Inner half of a right-handed mecanum wheel, 49 mm across and 24 wide. Datum: its middle plane, outward positive. Nine steel pins, 2 x 26 mm, carry rollers 21.2 mm long and 9 across. They cross the datum at radius 20, 40° apart from 0°, at 45° to the axle, leaning anticlockwise as they go outward, seen from outside. This half must hold them before the outer half closes over their free ends. The axle is a 6.7 mm hexagon from −5.5 to 2.5, 9 mm round behind that, with an M3 screw into its end. The outer half has three bosses, 4.4 mm across at the root and 4.2 at the tip, at radius 10.2, 120° apart from 60°, reaching to −0.8, for 2.2 mm tapping screws from inboard, and a centring collar with a 10.6 mm bore from 2.5 to 4. Torque: 0.11 N m at stall. One roller may carry 3.7 N. 4,000 a year.

The pins decide the process. The body is moulded in ABS, but nine slanted bores would each need a slide, so they are drilled and reamed in a jig afterwards. At 1.98 mm and 2.5 mm deep they grip the 2 mm pins by a light press. Each bore enters a lobe through a flat square to the pin. The flats lie 10.8 mm from the middle plane along the pins, 0.2 mm clear of the rollers. The lobes' round heads stay 0.6 mm inside the rolling circle.

A recess 27 mm across leaves a 2.4 mm floor and lets the axle and a screwdriver in. The hexagonal socket stands in a 10.4 mm boss, with 1.2 mm of wall at the corners. The boss runs on to +4 and fits the collar.

Three sleeves, 3.6 mm high, receive the outer half's bosses. They engage 4.4 mm before the halves meet and so line up the pockets with the pins.

The part in CadQuery (millimetres):

```python
"""Inner hub right."""

import math
import cadquery as cq

WHEEL_D = 49
WHEEL_W = 24
TRACK = 129
DRAFT = 1
M3_CLEAR = 3.2
COUPLING_Y = 45
COUPLING_L = 22
HEX_AF = 6.7
HEX_L = 8
ROLLERS, ROLLER_ANGLE = 9, 45
ROLLER_D = 9
ROLLER_CIRCLE_R = (WHEEL_D - ROLLER_D) / 2
LOBE_SPAN, LOBE_R, LOBE_L, LOBE_RAKE, LOBE_BLEND_R = 21.6, 3.3, 11, 8, 2
PIN_BORE_D, PIN_BORE_L, PIN_BORE_SINK, DRILL_POINT = 1.98, 2.5, 2.4, 118  # a light press fit in the inner half
LOBE_AT = (18.9, 8.2, 8.4)  # the heads stay 0.6 inside the rolling circle
LOBE_BROW, LOBE_BROW_LEAN = 5.8, 5  # the flat's upper edge is broken, so that it doesn't overhang the flange
PARTING_Z, DRUM_SEAM = LOBE_AT[2], 10
WAIST_R, FLANGE_R, FACE_FLAT_R = 15, 17.3, 14.6
DRUM_SIDE = [((WAIST_R, 0), 3), ((15.5, 4), 14), ((16.3, 6.4), 26), ((FLANGE_R, PARTING_Z), 0), ((16.6, 10.8), -34), ((FACE_FLAT_R, WHEEL_W / 2), -90)]  # points and their lean from the axis
RECESS_D, INNER_FLOOR = 27, 2.4
SOCKET_D = 10.4
SOCKET_PLAY = 0.15
SOCKET_END = COUPLING_Y + COUPLING_L - TRACK / 2
SOCKET_MOUTH = SOCKET_END - HEX_L + 0.3
WEB_Z = 4
HUB_SCREWS, HUB_SCREW_R, HUB_SCREW_AT = 3, 10.2, 60
BOSS_D = 4.4
BOSS_SPIGOT = 0.8
SLEEVE_D, SLEEVE_H, SLEEVE_LEAD_IN = 6.5, 3.6, 0.3


def polar(radius, angle):
    return radius * math.cos(math.radians(angle)), radius * math.sin(math.radians(angle))


def lean(height, angle=DRAFT):
    return height * math.tan(math.radians(angle))


def turned(points):
    """A profile of (radius, z) points, revolved about Z."""
    return cq.Workplane("XZ").polyline(points).close().revolve(360, (0, 0, 0), (0, 1, 0))


def hexagon(across_flats):
    """Corners of a hexagon with flats square to X."""
    return [polar(across_flats / 2 / math.cos(math.radians(30)), 30 + k * 60) for k in range(6)]


def roller_plane():
    """The first roller: Z is its axis, X points away from the wheel's axis."""
    across, along = polar(1, 90 - ROLLER_ANGLE)
    return cq.Plane((ROLLER_CIRCLE_R, 0, 0), (1, 0, 0), (0, across, along))


def roller_places():
    return [cq.Location((0, 0, 0), (0, 0, 1), k * 360 / ROLLERS) * cq.Location(roller_plane()) for k in range(ROLLERS)]


def hub_screw_points():
    return [polar(HUB_SCREW_R, HUB_SCREW_AT + k * 360 / HUB_SCREWS) for k in range(HUB_SCREWS)]


def lobe():
    """A round-headed finger, raked toward its roller, with a flat square to the roller's axis."""
    spine = cq.Plane(LOBE_AT, (*polar(1, -LOBE_RAKE), 0), (0, 0, 1))
    brow = cq.Plane((0, LOBE_BROW, PARTING_Z), (1, 0, 0), (0, *polar(1, -LOBE_BROW_LEAN)))
    # drawn along X, then set on the spine: the spline's tangent scaling depends on the frame it is drawn in
    finger = (
        cq.Workplane("XY")
        .spline(
            [(LOBE_R, 0), polar(LOBE_R, -45), (0, -LOBE_R), (-4, -LOBE_R), (-LOBE_L, -2.6)],
            tangents=[(0, -1), (-1, -1), (-1, -0.06), (-1, 0), (-1, 0.25)],
        )
        .lineTo(-LOBE_L, 0)
        .close()
        .revolve(360, (0, 0, 0), (1, 0, 0))
    )
    finger = cq.Workplane(obj=finger.val().moved(cq.Location(spine)))
    above_flat = cq.Workplane(roller_plane()).workplane(offset=LOBE_SPAN / 2).rect(60, 60).extrude(30)
    behind_brow = cq.Workplane(brow).rect(60, 60).extrude(30)
    return finger.intersect(above_flat).intersect(behind_brow)


def pin_bore():
    """Drilled and reamed square into a lobe's flat, which lies at Z = 0."""
    radius, sink = PIN_BORE_D / 2, PIN_BORE_SINK / 2
    return turned([(0, 0.1), (0, -PIN_BORE_L - lean(radius, 90 - DRILL_POINT / 2)), (radius, -PIN_BORE_L), (radius, radius - sink), (sink + 0.1, 0.1)])


def pin_bore_places():
    return [place * cq.Location((0, 0, -LOBE_SPAN / 2)) for place in roller_places()]


def hub_half():
    """The solid outer half of a right-hand hub: drum, flange and nine lobes."""
    drum = (
        cq.Workplane("XZ")
        .spline([p for p, _ in DRUM_SIDE], tangents=[polar(1, 90 - a) for _, a in DRUM_SIDE])
        .lineTo(0, WHEEL_W / 2)
        .lineTo(0, 0)
        .close()
        .revolve(360, (0, 0, 0), (0, 1, 0))
        .rotate((0, 0, 0), (0, 0, 1), DRUM_SEAM)
    )
    finger = lobe().val()
    lobes = cq.Workplane("XY").newObject(
        [finger.rotate((0, 0, 0), (0, 0, 1), k * 360 / ROLLERS) for k in range(ROLLERS)]
    )
    # the drum's side is the largest face; the lobes' round roots are blended into it
    return (
        drum.union(lobes)
        .faces()
        .sort(lambda f: -f.Area())[0]
        .edges()
        .filter(lambda e: e.BoundingBox().zmin > 1 and 9 < e.Length() < 40)
        .fillet(LOBE_BLEND_R)
    )


def inner_hub_moulding():
    """Right-handed, before the pins' bores are drilled."""
    face, radius = -WHEEL_W / 2, RECESS_D / 2
    hub = hub_half().rotate((0, 0, 0), (1, 0, 0), 180)
    hub = hub.cut(turned([(0, face), (radius + 0.5, face), (radius, face + 0.6), (radius - lean(-face - INNER_FLOOR, 2), -INNER_FLOOR), (0, -INNER_FLOOR)]))

    boss = SOCKET_D / 2
    hub = hub.union(turned([(0, SOCKET_MOUTH), (boss, SOCKET_MOUTH), (boss + 0.1, -INNER_FLOOR), (boss + 0.1, 0), (boss, WEB_Z - 0.4), (boss - 0.4, WEB_Z), (0, WEB_Z)]))

    # socket for a 6.7 hexagon coupling
    socket_af = HEX_AF + SOCKET_PLAY
    socket = (
        cq.Workplane("XY", origin=(0, 0, SOCKET_MOUTH))
        .polyline(hexagon(socket_af + 2 * lean(SOCKET_END - SOCKET_MOUTH, DRAFT / 2)))
        .close()
        .workplane(offset=SOCKET_END - SOCKET_MOUTH)
        .polyline(hexagon(socket_af))
        .close()
        .loft(ruled=True)
    )
    hub = hub.cut(socket)
    hub = hub.cut(cq.Workplane(obj=cq.Solid.makeCone(HEX_AF / 2 + 0.9, HEX_AF / 2 - 0.1, 1, cq.Vector(0, 0, SOCKET_MOUTH))))
    hub = hub.cut(cq.Workplane("XY").circle(M3_CLEAR / 2).extrude(WEB_Z))

    # the outer half's bosses enter these sleeves and clock it before it meets the pins
    seat = BOSS_D / 2 - 0.03
    mouth = seat + lean(SLEEVE_H + BOSS_SPIGOT, DRAFT * 0.75)
    sleeve = cq.Solid.makeCone(SLEEVE_D / 2, SLEEVE_D / 2 - lean(SLEEVE_H), SLEEVE_H)
    bore = cq.Solid.makeCone(seat, mouth, SLEEVE_H + BOSS_SPIGOT, cq.Vector(0, 0, -BOSS_SPIGOT))
    lead_in = cq.Solid.makeCone(mouth - 0.1, mouth + SLEEVE_LEAD_IN, SLEEVE_LEAD_IN + 0.1, cq.Vector(0, 0, SLEEVE_H - SLEEVE_LEAD_IN - 0.1))
    screws = cq.Workplane("XY").pushPoints(hub_screw_points())
    hub = hub.union(screws.eachpoint(lambda at: sleeve.moved(at)))
    hub = hub.cut(screws.eachpoint(lambda at: bore.moved(at)))
    hub = hub.cut(screws.eachpoint(lambda at: lead_in.moved(at)))
    return hub.cut(cq.Workplane("XY").pushPoints(hub_screw_points()).circle(2.4 / 2).extrude(-INNER_FLOOR))


def make_inner_hub_right():
    bore = pin_bore().val()
    bores = cq.Workplane("XY").newObject([bore.moved(place) for place in pin_bore_places()])
    return inner_hub_moulding().cut(bores)


result = make_inner_hub_right()
```
